Design the lid of a drone's power bay. Take its centre as datum, x across, y towards the rear.

The bay measures 264 by 394 mm outside. Its 2 mm side walls are centred at x = ±127 and each has three 30 mm tabs pointing up, at y = 0 and ±130. Angles under the lid have M4 threads at x = ±100, y = ±180. Two 8 mm steel straps cross the lid from front to rear at x = ±52 and hold the bay together.

Thick supply leads come up at x = ±22, y = -144 and at x = ±88, y = -136; their grommets need 32 mm holes and have 37 mm flanges. Signal leads need a 16 mm hole at x = 0, y = 150. Warm air has to escape. One per aircraft, 100 a year.

I use a flat panel of 2 mm phenolic laminate. It doesn't conduct if a lead chafes, and routing cuts every opening in one clamping.

The side walls' tabs enter slots of 32.6 × 2.2 mm. These locate the walls, so four M4 screws into the angles are enough, and the straps take the pull. The slots leave 3.9 mm of laminate to the lid's edge.

The grommet flanges reach from 3.5 to 40.5 mm and from 69.5 to 106.5 mm off the centre line, so each strap passes between them without touching. Six slots of 32 × 9 mm along the middle let warm air out where no strap or grommet lies. The corners have a 3 mm radius.

The model, in CadQuery:

```python
"""Bay top."""

import cadquery as cq

CLEAR = {3: 3.4, 4: 4.5, 5: 5.5, 6: 6.6, 8: 9.0, 10: 10.5}
BOTH = (1, -1)
PANEL_T = 2
TAB_L = 30
TAB_PLAY = 0.2
GROMMET_HOLE = 32
WAY_D = 16
POWER_WAY = (22, -144)
BATTERY_WAY = (88, -136)
DATA_WAY = (0, 150)
BAY_W = 264
BAY_Y = 195
BAY_SIDE_X = 126
BAY_SIDE_TABS = (-130, 0, 130)
BAY_SLOT = (32, 9)
RAIL_FOOT = 15
RAIL_FOOT_XS = (-100, 100)
POWER_WAYS, BATTERY_WAYS = ([(s * x, y) for s in BOTH] for x, y in (POWER_WAY, BATTERY_WAY))


def mirrored(points):
    return sorted({(a * x, b * y) for x, y in points for a in BOTH for b in BOTH})


RAIL_FEET = mirrored([(RAIL_FOOT_XS[1], BAY_Y - RAIL_FOOT)])
BAY_TABS = mirrored([(BAY_SIDE_X + PANEL_T / 2, y) for y in BAY_SIDE_TABS])

plate = (
    cq.Workplane("XY")
    .rect(BAY_W, 2 * (BAY_Y + PANEL_T))
    .extrude(PANEL_T)
    .edges("|Z")
    .fillet(3)
    .faces(">Z")
    .workplane(origin=(0, 0, 0))
    .pushPoints(RAIL_FEET)
    .hole(CLEAR[4])
    .pushPoints(POWER_WAYS + BATTERY_WAYS)
    .hole(GROMMET_HOLE)
    .pushPoints([DATA_WAY])
    .hole(WAY_D)
    .pushPoints(mirrored([(0, y) for y in (40, 80, 120)]))
    .slot2D(*BAY_SLOT)
    .cutThruAll()
    .pushPoints(BAY_TABS)
    .slot2D(TAB_L + PANEL_T + 3 * TAB_PLAY, PANEL_T + TAB_PLAY, 90)
    .cutThruAll()
)

result = plate
```
